- Closes the gap between a robot's plastic nose and its steel box, and carries the nose: about 30 N, centred near y = 80.
- Datum: x from the middle, y backward, z up from the rail's underside. The box's front wall is at y = 280.
- Nose: 3 mm skin, open end at y = 215. Right-hand corners there (x, z): (168, -419), (188, -401), (188, -214), (138, -102); the roof crowns at -99. The flanks narrow forward by 5.8°. Four M4 screws enter them at y = 201, z = -240 and -376.
- Box: four posts with M6 threads, 12 across, end at y = 266, x = ±85, z = -152 and -318.
- Passing through: a bracket 140 wide from z = -346 to -236, three cable glands at z = -190 between x = -70 and 42, and a 7 mm cable at x = 0, z = -113.
- Visible, in a mine's damp and dusty air, which may hold methane: it must neither feed a fire nor gather a static charge.
- 40 a year.

The nose has to slide on from the front and be screwed from its flanks, so something must stand inside its skin to take the screws. Inward tabs on a closed band suit powder printing, which needs no tool and no draft. PA12 also takes melted-in inserts and paint. Because of the methane the grade must be flame-retardant and the paint dissipative, under 1 GΩ and earthed to the box through the M6 screws.

The band runs from y = 217 to 266, leaving a 2 mm gap to the nose. It follows the nose's outline 1.5 mm proud, so a small mismatch reads as a step; its flat top clears the roof's crown by as much, and stands 4.5 mm above the roof's corners. The rim is 5 mm thick and the back wall 3 mm.

Four tabs, 22 mm wide and 10 mm thick, reach forward under the skin at its own slope and hold M4 inserts 8 mm long. Four 6.6 mm holes take the screws into the box. The nose's moment, 30 N × 186 mm, pulls the upper pair with about 17 N each.

One window, 148 mm wide, passes bracket and glands; a 14 mm hole passes the cable.

The model, in FreeCAD:

```python
"""Collar. The band behind the nose, which slides over its four tabs."""

import math
import FreeCAD as App
import Part
from FreeCAD import Vector

SIDES = (-1, 1)  # left, right
CLEARANCE = {3: 3.4, 4: 4.5, 5: 5.5, 6: 6.6, 8: 9, 10: 11, 12: 12.5}
BOX_Y = (280, 800)
FRONT_GLAND_Z = -190
STUB_L = 14
COLLAR_STUBS = [(85, -152), (85, -318)]
COVER_WALL = 3
NOSE_L, COLLAR_Y, COLLAR_PROUD = 215, (217, BOX_Y[0] - STUB_L), 1.5
NOSE_PLAN = [(66, 5), (170, 38), (188, NOSE_L)]  # half, x and y
NOSE_SECTION = [(168, -419), (188, -401), (188, -214), (138, -102)]  # half, x and z
BROW = [(0, 70, 66, -154, -146), (60, 78, 71, -136, -125), (130, 96, 83, -120, -107), (NOSE_L, 120, 104, -110, -99)]  # y, half-widths at foot and top, z of edge and crown
NOSE_SCREW_Y, NOSE_SCREW_Z, NOSE_TAB = 201, (-240, -376), (22, 18, 10)
NECK_BRACKET_W = 140
NECK_BRACKET_Z = -346


def at_y(y, points):
    """Points (x, z) placed on the upright plane at y."""
    return [Vector(p[0], y, p[1]) for p in points]


def paired(points):
    return [(s * p[0], *p[1:]) for s in SIDES for p in points]


def whole(half):
    """An outline from its right half, listed upward."""
    return half + [(-p[0], *p[1:]) for p in half[::-1]]


def inset(points, d):
    """An anticlockwise outline moved inward by d."""
    moved = []
    for a, b, c in zip(points[-1:] + points, points, points[1:] + points[:1]):
        u = (Vector(*b) - Vector(*a)).normalize()
        v = (Vector(*c) - Vector(*b)).normalize()
        shift = Vector(-u.y - v.y, u.x + v.x, 0) * (d / (1 + u.dot(v)))
        moved.append((b[0] + shift.x, b[1] + shift.y))
    return moved


def outline(points, radius):
    """A flat face through corners, each rounded to radius."""
    arcs = []
    for a, b, c in zip(points[-1:] + points, points, points[1:] + points[:1]):
        u, v = (b - a).normalize(), (c - b).normalize()
        half_turn = u.getAngle(v) / 2
        trim = radius * math.tan(half_turn)
        middle = b + (v - u).normalize() * (radius / math.cos(half_turn) - radius)
        arcs.append((b - u * trim, middle, b + v * trim))
    edges = []
    for arc, following in zip(arcs, arcs[1:] + arcs[:1]):
        edges.append(Part.Arc(*arc).toShape())
        edges.append(Part.LineSegment(arc[2], following[0]).toShape())
    return Part.Face(Part.Wire(edges))


def rectangle(xs, ys):
    return [(xs[i], ys[j]) for i, j in ((0, 0), (1, 0), (1, 1), (0, 1))]


def drills(points, d):
    """Cutters for holes right through along y, at points (x, z)."""
    return [Part.makeCylinder(d / 2, 1000, p, Vector(0, 1, 0)) for p in at_y(0, points)]


FLANK_ANGLE = (Vector(*NOSE_PLAN[2]) - Vector(*NOSE_PLAN[1])).getAngle(Vector(0, 1, 0))


def flank(s, z):
    """A screw's seat on the nose's side: its centre, the way out and the way back."""
    x = NOSE_PLAN[2][0] - (NOSE_L - NOSE_SCREW_Y) * math.tan(FLANK_ANGLE)
    out = Vector(s * math.cos(FLANK_ANGLE), -math.sin(FLANK_ANGLE), 0)
    back = Vector(s * math.sin(FLANK_ANGLE), math.cos(FLANK_ANGLE), 0)
    return Vector(s * x, NOSE_SCREW_Y, z), out, back


NOSE_SCREW_SEATS = [flank(s, z) for s in SIDES for z in NOSE_SCREW_Z]
COLLAR_CABLE = (0, -113)

w, (front, rear), (wide, reach, t) = COVER_WALL, COLLAR_Y, NOSE_TAB
rim = inset(whole(NOSE_SECTION[:-1] + [(NOSE_SECTION[-1][0] - 1.3, BROW[-1][-1])]), -COLLAR_PROUD)

part = outline(at_y(front, rim), 7).extrude(Vector(0, rear - front, 0))
part = part.makeChamfer(2, [e for e in part.Edges if abs(e.CenterOfMass.y - rear) < 0.01])
part = part.cut(outline(at_y(front, inset(rim, 5)), 2).extrude(Vector(0, rear - front - w, 0)))

tabs, holes = [], []
for seat, out, back in NOSE_SCREW_SEATS:
    centre = seat - out * w
    corners = [centre + Vector(0, 0, x) + back * y
               for x, y in rectangle((-wide / 2, wide / 2), (-reach / 2, 2 * reach))]
    tabs.append(outline(corners, 3).extrude(out * -t))
    holes.append(Part.makeCylinder(5 / 2, t, centre, out * -1))  # M4 inserts
part = part.multiFuse(tabs).removeSplitter()

holes += drills(paired(COLLAR_STUBS), CLEARANCE[6])
window = rectangle((-NECK_BRACKET_W / 2 - 4, NECK_BRACKET_W / 2 + 4), (NECK_BRACKET_Z - 10, FRONT_GLAND_Z + 24))
holes.append(outline(at_y(0, window), 6).extrude(Vector(0, 1000, 0)))
holes += drills([COLLAR_CABLE], 14)

result = part.cut(holes).removeSplitter()
Part.show(result)
```
